- Holds a small DC motor down in its cradle; two in each toy, 200,000 a year.
- Datum: the motor's front face, which rests on the cradle's floor. Heights run towards its tail.
- Motor: 20.1 across, 15.1 over two flats, 25 long, up to 24 g. A 10 mm boss stands 2 mm out of its tail, with the 2 mm shaft in it.
- Cradle: two posts, 12.6 from the motor's axis on the sides of the flats, 13 high, bored 2.15 for 2.6 mm screws.
- Pinion or roller is pressed on after the motor is fixed, with an anvil against the shaft's tail end.
- Leads leave the motor's round side, near the tail.
- The motor must stay put in a fall; its stall torque is at most 4.3 mN·m.

The strap has to hold the tail yet leave the shaft's end free for the anvil. So it is a bridge with a hole: a 1.6 mm roof lies on the tail at 25 mm, and a 10.2 mm hole in it centres the boss. The pressing force goes from the shaft straight into the anvil and never through the strap.

Its two legs pass the motor's flats with 0.2 mm to spare and end in 1.6 mm feet on the posts, with 2.9 mm holes for the screws. The legs also keep the motor from turning: 4.3 mN·m over the flats' 13 mm width is only 0.3 N.

The bridge is 13.5 mm wide and open at both ends, so the leads come out freely.

Moulded ABS suits this. The room for the motor is a plain core that draws out towards the feet, and there is no undercut.

CAD program (CadQuery, mm):

```python
"""Motor strap. It bears on the motor's tail and centres its boss. The shaft's end stays free for the anvil, on which pinion and roller are pressed."""

import math
import cadquery as cq

THIN = 1.6
DRAFT = 1
FIT = 0.1
CLEARANCE = 2.9
BOSS_D = 5.4


def tan(degrees):
    return math.tan(math.radians(degrees))


MOTOR_FLATS = 15.1
MOTOR_L = 25
MOTOR_CAP = 10
MOTOR_SEAT = MOTOR_FLATS / 2 + 0.2  # from the axis to whatever stands beside a flat
STRAP_W, STRAP_DEPTH, STRAP_SCREW = 13, 12, 12.6  # the strap over a launcher motor's tail; its screws, from the motor's axis
STRAP_Z, STRAP_SCREWS = MOTOR_L - STRAP_DEPTH, [(STRAP_SCREW, 0), (-STRAP_SCREW, 0)]


def strap_room():
    root = MOTOR_SEAT + STRAP_DEPTH * tan(DRAFT)
    return (
        cq.Workplane("XZ")
        .polyline([(-root, STRAP_Z), (root, STRAP_Z), (MOTOR_SEAT, MOTOR_L), (-MOTOR_SEAT, MOTOR_L)])
        .close()
        .extrude(STRAP_W, both=True)
    )


side = MOTOR_SEAT + THIN + 0.25
strap = (
    cq.Workplane("XY")
    .workplane(offset=STRAP_Z)
    .rect(2 * side, STRAP_W + 2 * 0.25)
    .extrude(STRAP_DEPTH + THIN, taper=DRAFT)
)
lugs = (
    cq.Workplane("XY")
    .workplane(offset=STRAP_Z)
    .slot2D(2 * STRAP_SCREW + BOSS_D + 0.6, BOSS_D + 0.6)
    .pushPoints(STRAP_SCREWS)
    .circle(CLEARANCE / 2)
    .extrude(THIN)
)
cap = cq.Workplane("XY").workplane(offset=MOTOR_L).circle(MOTOR_CAP / 2 + FIT).extrude(THIN)

result = strap.union(lugs).cut(strap_room()).cut(cap)
```
